A wheeled test bench needs a mount between its steel tube frame and each of its two left-hand castors, 40 a year. Measure from the castor's swivel axis, x inward and y toward the middle of the bench's depth. The frame's flat underside offers a corner post from x = -95 to -20 and y = -55 to -5, a cross tube that continues it inward over the same y, and a side tube from x = -95 to -45 beyond y = -5. The castor has a 73 × 73 mm plate, 6 mm thick, with four M6 clearance holes on 58 × 58 mm. Its wheel trails 36 mm in any direction. On an uneven floor one castor carries 1,500 N. Nothing may stand out past the frame's outer faces, and castors must be replaceable.

The castor's axis lies inboard of the post and 5 mm clear of the cross tube, so the mount has to bridge from the frame to the castor. A plate does that with one blank: 135 × 94 mm, reaching from 1 mm inside the frame's outer face to 4.5 mm past the castor plate. It is S235, laser-cut and welded to post and side tube; the cross tube backs it.

With the wheel trailing away from the cross tube the lever is 5 + 36 = 41 mm. Over 135 × 15 mm that gives 1,500 × 41 / 5,063 = 12 MPa, so strength doesn't set the thickness. The threads do: an M6 × 16 screw through the 6 mm castor plate enters 10 mm and ends 5 mm short of the tube above.

The four M6 holes are drilled and tapped after welding, so heat can't pull their pattern out of square. The corners are rounded to 3 mm. The plate is symmetrical in y, so one piece fits front and rear.

CAD program (CadQuery, mm):

```python
"""Left castor pad."""

import cadquery as cq

PAD_T, PAD_W, PAD_X, CASTOR_X = 15, 94, {-1: (-597, -462), 1: (503, 597)}, {-1: -503, 1: 550}
CASTOR_HOLES = 58

side = -1

x0, x1 = [x - CASTOR_X[side] for x in PAD_X[side]]

pad = (
    cq.Workplane("XY", origin=(x0, 0, 0))
    .box(x1 - x0, PAD_W, PAD_T, centered=(False, True, False))
    .edges("|Z")
    .fillet(3)
    .faces(">Z")
    .workplane(origin=(0, 0, 0))
    .rarray(CASTOR_HOLES, CASTOR_HOLES, 2, 2)
    .hole(6)
)

result = pad
```
